- Holds one bearing of a cam shaft in the side of a case, and must shift it 0.1 mm either way horizontally to take up wear. This is done from outside, with oil in the case, and then clamped.
- Datum: the part's outer face and the bearing's axis.
- Bearing cup: 40 mm outside, 11 mm wide, back 12 mm deep.
- A ring threaded M56 × 1.5, 7 mm long, presses on the cup.
- Case: 60 mm bore from 4.5 mm deep, under a 76.4 mm recess; six M4 threads on a 68 mm circle round it, one of them straight above its centre. The bore's exact place is still open.
- Rollers sweep a 29 mm radius about an upright axis 44.5 mm deep and 45 mm to one side.
- Thrust: 650 N outward.
- Nothing may stand more than 0.5 mm above the face.
- 1,200 a year.

Turning an eccentric gives fine movement without slides. The spigot's axis lies 0.4 mm below the bearing bore, so 17° of turn shifts the bearing 0.4 · sin 17° = 0.12 mm. Six curved slots allow that swing, and two 3.2 mm holes take a pin spanner. An O-ring groove in the spigot keeps the oil in while it turns.

The slots lie in pockets 2.5 mm deep, which sink low-headed M4 screws below the face. A floor of 2 mm remains under the heads, and the six share the thrust at about 110 N each.

The nose tapers from 60 to 48 mm because a straight spigot would meet the rollers; this one clears them by about 1 mm. A 2.5 mm relief ends the M56 thread before the bearing seat.

C45 is strong enough and turns well. Thread and seat are bored in one chucking, offset from the spigot, and the part is blackened.

CAD program (CadQuery, mm):

```python
"""Eccentric holder. The spigot lies ECCENTRIC below the bore. A pin spanner turns the holder to set the mesh, and the screws in its slots clamp it."""

import math

import cadquery as cq

CLEARANCE = {3: 3.4, 4: 4.5}  # ISO 273
BEARING_30203 = (17, 40, 13.25, 12, 11)  # ISO 355: bore, outside, width, cone, cup
GROOVE_W = 2
GROOVE_DEPTH = 1.15
RELIEF_W = 2.5
SLIP = 0.03
BREAK = 0.5
HOLDER_D = 76
HOLDER_FLANGE, HOLDER_SPIGOT_D, HOLDER_SPIGOT_END, HOLDER_GROOVE = 4.5, 60, 18, 11
HOLDER_NOSE_D, HOLDER_L, HOLDER_STEP = 48, 23, 8
ECCENTRIC, SWING = 0.4, 17  # a holder turns so many degrees each way, and moves the cam by 0.12
HOLDER_PCD = 68
HOLDER_SCREWS = 6
HOLDER_M = 4
POCKET_PCD = 70
POCKET_W = 10
POCKET_DEPTH = 2.5
SPANNER_D = 3.2
RING_M = 56
RING_RELIEF_D = 56.4
SMALL_CUP_D = BEARING_30203[1]
RIM_CHAMFER = 0.3


def turned(*corners):
    """A round piece from the (diameter, z) corners of its half section."""
    return (
        cq.Workplane("XZ")
        .polyline([(d / 2, z) for d, z in corners])
        .close()
        .revolve(360, (0, 0, 0), (0, 1, 0))
    )


def groove(d, z, width=GROOVE_W, depth=GROOVE_DEPTH):
    """The room of a groove in the diameter d, centred on z; as it stands, for an O-ring."""
    return (
        cq.Workplane("XY", origin=(0, 0, z - width / 2))
        .circle((d + 1) / 2)
        .circle(d / 2 - depth)
        .extrude(width)
    )


def polar(radius, angle):
    return radius * math.cos(math.radians(angle)), radius * math.sin(math.radians(angle))


def curved_slots(pcd, width, depth):
    """One round each clamp screw, as long as the holder's swing."""
    r, w = pcd / 2, width / 2
    slots = cq.Workplane("XY")
    for i in range(HOLDER_SCREWS):
        middle = 90 + i * 360 / HOLDER_SCREWS
        start, end = middle - SWING, middle + SWING
        (sx, sy), (ex, ey) = polar(r, start), polar(r, end)
        (sdx, sdy), (edx, edy) = polar(w, start - 90), polar(w, end + 90)
        slots = (
            slots.moveTo(*polar(r + w, start))
            .threePointArc(polar(r + w, middle), polar(r + w, end))
            .threePointArc((ex + edx, ey + edy), polar(r - w, end))
            .threePointArc(polar(r - w, middle), polar(r - w, start))
            .threePointArc((sx + sdx, sy + sdy), polar(r + w, start))
            .close()
        )
    return slots.extrude(-depth)


outside = turned(
    (0, -HOLDER_L),
    (HOLDER_NOSE_D, -HOLDER_L),
    (HOLDER_SPIGOT_D - SLIP, -HOLDER_SPIGOT_END),
    (HOLDER_SPIGOT_D - SLIP, -HOLDER_FLANGE),
    (HOLDER_D, -HOLDER_FLANGE),
    (HOLDER_D, -RIM_CHAMFER),
    (HOLDER_D - 2 * RIM_CHAMFER, 0),
    (0, 0),
)

# The room inside the stepped bore, with the thread relief at the step
inside = turned(
    (0, 0),
    (RING_M, 0),
    (RING_M, -HOLDER_STEP + RELIEF_W),
    (RING_RELIEF_D, -HOLDER_STEP + RELIEF_W),
    (RING_RELIEF_D, -HOLDER_STEP),
    (SMALL_CUP_D + 2 * BREAK, -HOLDER_STEP),
    (SMALL_CUP_D, -HOLDER_STEP - BREAK),
    (SMALL_CUP_D, -HOLDER_L),
    (0, -HOLDER_L),
)

spanner_holes = (
    cq.Workplane("XY")
    .pushPoints([(HOLDER_PCD / 2, 0), (-HOLDER_PCD / 2, 0)])
    .circle(SPANNER_D / 2)
    .extrude(-HOLDER_L)
)

holder = (
    outside.cut(groove(HOLDER_SPIGOT_D, -HOLDER_GROOVE))
    .cut(curved_slots(POCKET_PCD, POCKET_W, POCKET_DEPTH))
    .cut(curved_slots(HOLDER_PCD, CLEARANCE[HOLDER_M], HOLDER_FLANGE))
    .cut(spanner_holes)
    .translate((0, -ECCENTRIC, 0))
    .cut(inside)
)

result = holder
```
